We need the gear that passes drive from a pool robot's track wheel to its brush, so that both turn the same way. Datum: its own axis, z = 0 at the inner faces of this gear and the brush's, z outward.

The wheel's gear has 36 teeth of module 1.5, 20 degrees, unshifted, its axis 40.5 away. The brush's gear has 12 such teeth, shifted by 0.3, its axis 22.95 away. The wheel's gear spans z 0.5 to 8.5, the brush's z 0 to 7.8. The gear runs on a fixed HDPE sleeve, 16.0 diameter at z 0 and narrowing outward by 0.6 degrees a side. The sleeve's flange ends at z -0.2. On the other side the wheel's flat web passes at z 8.5 and may serve as a stop. It has six windows, from 30.4 to 49 from the wheel's axis, each with a notch 9 wide that runs out to 52.

If the brush jams, each mesh carries 104 N. Running is wet, ungreased and in both directions. Count: 80,000 a year.

The distance to the wheel's gear fixes the teeth: 2 x 40.5 / 1.5 - 36 = 18. As an idler it doesn't change the ratio from wheel to brush.

Acetal runs wet without grease and moulds to size. The teeth are 7.8 wide. Of that, 7.3 meets the wheel's gear. The roots are drawn with sharp corners and are 2.27 thick there, and the force acts up to 3.1 above them. At 104 N their root stress is 6 x 104 x 3.1 / (7.3 x 2.27 x 2.27) = 51 MPa, but only while the brush is jammed. That is too near acetal's yield, about 65 MPa, for a tooth with a notch at its foot. Before the mould is made, the root corners must get a radius of 0.5: the section is then 2.5 thick with a lever of 2.9, which gives 40 MPa. The teeth are thinned slightly for backlash.

The bore is 16.3 and narrows with the sleeve, which leaves 0.15 a side. Between bore and tooth roots there are 3.5 mm of material. A collar 21.5 across stands 0.4 above the teeth, so that only this smooth ring can touch the wheel's web. It reaches from 29.7 to 51.3 from the wheel's axis and so spans the web's windows: it rests on their inner edge, by 0.2 even with all play taken up, and on the web at both sides of the notch. With it the gear is 8.2 long in a room of 8.7, and needs no clip or screw of its own. Teeth and bore lie in one half of the mould.

The model, in FreeCAD:

```python
"""Transfer gear."""

import FreeCAD as App
import Part
from FreeCAD import Vector
from math import acos, cos, degrees, pi, radians, sin, tan

DRAFT = 0.6
Z = Vector(0, 0, 1)
PLAY = 0.3
MODULE, BACKLASH, GEAR_W, COLLAR = 1.5, 0.25, 7.8, 0.4
TRANSFER_TEETH = 18
TRANSFER_SLEEVE = 16


def rod(at, way, d, length, draft=0.0):
    """A round that starts at a point and narrows along its way by the draft."""
    if draft:
        return Part.makeCone(d / 2, d / 2 - length * tan(radians(draft)), length, at, way)
    return Part.makeCylinder(d / 2, length, at, way)


def polar(r, angle):
    return Vector(r * cos(radians(angle)), r * sin(radians(angle)), 0)


def gear_outline(teeth, shift=0.0):
    """Involute teeth of 20 degrees, the first along x."""
    pitch = MODULE * teeth / 2
    base, root, tip = pitch * cos(radians(20)), pitch - MODULE * (1.25 - shift), pitch + MODULE * (1 + shift)
    involute = lambda r: tan(acos(base / r)) - acos(base / r)
    half = lambda r: degrees((MODULE * (pi / 2 + 2 * shift * tan(radians(20))) - BACKLASH / 2) / (2 * pitch) + involute(pitch) - involute(max(r, base)))
    edges, radii = [], (root, base, (base + tip) / 2, tip)
    for k in range(teeth):
        rising, falling = ([polar(r, 360 * k / teeth + way * half(r)) for r in radii] for way in (-1, 1))
        edges += [
            Part.LineSegment(rising[0], rising[1]).toShape(),
            Part.Arc(rising[1], rising[2], rising[3]).toShape(),
            Part.LineSegment(rising[3], falling[3]).toShape(),
            Part.Arc(falling[3], falling[2], falling[1]).toShape(),
            Part.LineSegment(falling[1], falling[0]).toShape(),
            Part.LineSegment(falling[0], polar(root, 360 * (k + 1) / teeth - half(root))).toShape(),
        ]
    return Part.Face(Part.Wire(edges))


gear = gear_outline(TRANSFER_TEETH).extrude(Z * GEAR_W)
gear = gear.fuse(rod(Vector(0, 0, 0), Z, TRANSFER_SLEEVE + 5.5, GEAR_W + COLLAR)).removeSplitter()  # runs against the wheel's web
gear = gear.cut(rod(Vector(0, 0, 0), Z, TRANSFER_SLEEVE + PLAY, GEAR_W + COLLAR, DRAFT))

result = gear
Part.show(result)
```
